Closes the case of a small laser head and carries the interferometer module inside it. 1,200 a year, three per tool.

- Datum: the beam's axis for x; z runs along the beam, zero at the lens barrel's front.
- The case's outline has corners at (15, −30), (−16, −30), (−21, −21), (−32, −21), (−32, −115), (8, −115) and (15, −107), with the second rounded at 6 mm.
- M3 threads in the case, 8 deep, lie at (8, −103), (−27, −103) and (−16, −35).
- The lid's seat on the case lies at y = 9.5, measured from the beam's axis. The lens barrel, 30 mm across and centred on the beam, is already screwed against the case's front at z = −30 when the lid goes on.
- The module weighs 75 g and has M3 threads, 8 deep, at (−6.5, −61) and (−12.5, −90). It hangs in the case's pocket, must not shift against the beam, and gives off 3.5 W. Its cable, 3.9 mm thick and moulded on, leaves through a gland in the case's back.
- The head is handled while it is aimed, so nothing should stand out.
- Dry rooms; no bright surfaces near the beams.

The module hangs from the lid, so the lid is its mounting face as well as a cover. It has to be flat and stiff and must conduct heat, which a thin pressed sheet would not do as well. It is milled from 6061, 4 mm thick, and anodised black.

Three M3 screws hold it to the case and two hold the module beneath. All five are countersunk, so hands slide over them. The cones take about 1.7 mm of the thickness and leave 2.3 under the heads. An M3 × 10 then reaches 6 mm into the threads.

With the module screwed to the lid first, both go into the case as one, the cable led out through the gland's empty hole. The module comes out the same way for service, once the cable is undone at its far end and the gland is unscrewed.

The outline follows the case except at the front, where its first two corners lie at z = −30.3. That leaves a gap of 0.3 mm between the lid's front edge and the barrel's shoulder at z = −30. With an edge flush with the case there would be none, and a lid that sits a tenth too far forward would jam on the barrel or push against it. The long outer edge has a 3 mm bevel, which takes off the corner that the hand meets. Seven small blind holes, 2.5 mm deep, lie in the outer face.

CAD program (build123d, mm):

```python
"""Head lid."""

from math import hypot
from build123d import *

CLEAR = {2: 2.4, 2.5: 2.9, 3: 3.4, 4: 4.5, 5: 5.5, 6: 6.6}
SUNK_HEAD = 2.24  # ISO 10642, times the thread
HEAD_OUTER, HEAD_INNER, HEAD_FRONT, HEAD_TOE, HEAD_BACK, HEAD_BEVEL = 15, -32, -30, -21, -115, 3
BARREL_GAP = 0.3  # from the lid's front edge to the barrel's shoulder, which lies at HEAD_FRONT
HEAD_OUTLINE = [(HEAD_OUTER, HEAD_FRONT - BARREL_GAP), (-16, HEAD_FRONT - BARREL_GAP), (-21, HEAD_TOE), (HEAD_INNER, HEAD_TOE), (HEAD_INNER, HEAD_BACK), (8, HEAD_BACK), (HEAD_OUTER, -107)]
TOE_ROUND = 6
LID_Y = 9.5
HEAD_Y = 13.5
LID_SCREWS, CORE_SCREWS = [(8, -103), (-27, -103), (-16, -35)], [(-6.5, -61), (-12.5, -90)]
LID_HOLES, LID_HOLE_DEPTH = [(5, 0, -46), (2.5, -4, -37), (2.5, 4, -37), (2.5, -4, -52), (2.5, 4, -52), (2, -19, -65), (2, -1, -94)], 2.5
DOWN = (Align.CENTER, Align.CENTER, Align.MAX)


def chamfered(corners):
    """The points of an outline whose corners are (r, z) or (r, z, chamfer)."""
    points = []
    for k, (r, z, *size) in enumerate(corners):
        if not size:
            points.append((r, z))
            continue
        for other in (corners[k - 1], corners[(k + 1) % len(corners)]):
            share = size[0] / hypot(other[0] - r, other[1] - z)
            points.append((r + (other[0] - r) * share, z + (other[1] - z) * share))
    return points


def section(corners, plane=Plane.XZ):
    """Half the section of a turned shape."""
    with BuildSketch(plane) as sketch:
        with BuildLine():
            Polyline(chamfered(corners), close=True)
        make_face()
    return sketch.sketch


def sunk_hole(d, depth):
    """Clearance hole and countersink for an ISO 10642 screw whose top lies on z = 0."""
    head, hole = SUNK_HEAD * d / 2, CLEAR[d] / 2
    with BuildPart() as part:
        revolve(section([(0, 0.5), (head + 0.5, 0.5), (hole, hole - head), (hole, -depth), (0, -depth)]), Axis.Z)
    return part.part


def head_plane(y):
    """Sketch x and y are the head's x and z; the normal is -y."""
    return Plane.XZ.offset(-y)


def head_place(x, y, z):
    """A place on a head whose z points along +y."""
    return Pos(x, y, z) * Rot(-90, 0, 0)


def head_outline(y):
    with BuildSketch(head_plane(y)) as sketch:
        with BuildLine():
            Polyline(HEAD_OUTLINE, close=True)
        make_face()
        fillet(sketch.vertices().sort_by_distance((*HEAD_OUTLINE[1], 0))[0], TOE_ROUND)
    return sketch.sketch


def outer_edge(part, y):
    return part.edges().filter_by(Axis.Z).sort_by_distance((HEAD_OUTER, y, (HEAD_FRONT + HEAD_BACK) / 2))[0]


hole = sunk_hole(3, HEAD_Y - LID_Y)
with BuildPart() as part:
    extrude(head_outline(HEAD_Y), HEAD_Y - LID_Y, dir=(0, -1, 0))
    chamfer(outer_edge(part, HEAD_Y), HEAD_BEVEL)
    with Locations(*[head_place(x, HEAD_Y, z) for x, z in LID_SCREWS + CORE_SCREWS]):
        add(hole, mode=Mode.SUBTRACT)
    for d, x, z in LID_HOLES:
        with Locations(head_place(x, HEAD_Y, z)):
            Cylinder(d / 2, LID_HOLE_DEPTH, align=DOWN, mode=Mode.SUBTRACT)

result = part.part
```
